- Catches the wax of a pillar candle on a table stand, and is the face the candle stands on.
- Datum: top of the floor, on the candle's axis.
- Candle: 50 mm across, flat underneath, with its bottom edge rounded by about 1.5 mm.
- Below: a round stem, 8 mm across, whose shoulder carries the floor. A 5 mm spike rises from it through the centre. The joint must be wax-tight and made from below.
- Catch drips for at least 10 mm all round the candle.
- A snuffer hood can sink to 20 mm above the datum; stay under it.
- The stand's post is 116 mm from the axis.
- Load: 100 N down, when a candle is pressed on.
- Warm wax, soot, scraping clean. 200 a year.

Scraping clean asks for a shallow dish without corners, and the joint below asks for a metal that welds. DC01 sheet, 2 mm thick, is spun over a shallow mandrel, which is cheap tooling for a round part at 200 a year. The thickness also gives the weld at the stem enough metal.

The floor is flat to 48 mm across. The candle's flat underside is about 47 mm, because its edge is rounded, so it sits without rocking.

From there the wall curves up through 28 degrees and runs out straight to 79 mm across. That leaves over 13 mm round the candle. The rim stands 6 mm above the floor, far below the snuffer's lowest point. The 5.2 mm centre hole clears the spike by 0.2 mm and centres the pan on it.

The part in CadQuery (millimetres):

```python
"""Drip pan. The origin is on the axis at the underside of the floor, 2 mm below the brief's datum."""

import math

import cadquery as cq

HOLE_PLAY = 0.2  # spike in its hole, on the diameter
PAN_T = 2
PAN_FLOOR, PAN_R, PAN_ANGLE, PAN_RIM = 24, 15, 28, 9
SPIKE_D = 5


def bend(r, angle):
    """A point on the pan's bend, at radius r and the given angle from the floor."""
    a = math.radians(angle)
    return PAN_FLOOR + r * math.sin(a), PAN_T / 2 + PAN_R - r * math.cos(a)


r_under, r_top = PAN_R + PAN_T / 2, PAN_R - PAN_T / 2
rim_x = PAN_RIM * math.cos(math.radians(PAN_ANGLE))
rim_z = PAN_RIM * math.sin(math.radians(PAN_ANGLE))
top_x, top_z = bend(r_top, PAN_ANGLE)

pan = (
    cq.Workplane("XZ")
    .moveTo(0, 0)
    .lineTo(PAN_FLOOR, 0)
    .threePointArc(bend(r_under, PAN_ANGLE / 2), bend(r_under, PAN_ANGLE))
    .line(rim_x, rim_z)
    .lineTo(top_x + rim_x, top_z + rim_z)
    .lineTo(top_x, top_z)
    .threePointArc(bend(r_top, PAN_ANGLE / 2), (PAN_FLOOR, PAN_T))
    .lineTo(0, PAN_T)
    .close()
    .revolve(360, (0, 0, 0), (0, 1, 0))
    .faces("<Z")
    .workplane(origin=(0, 0, 0))
    .hole(SPIKE_D + HOLE_PLAY)
)

result = pan
```
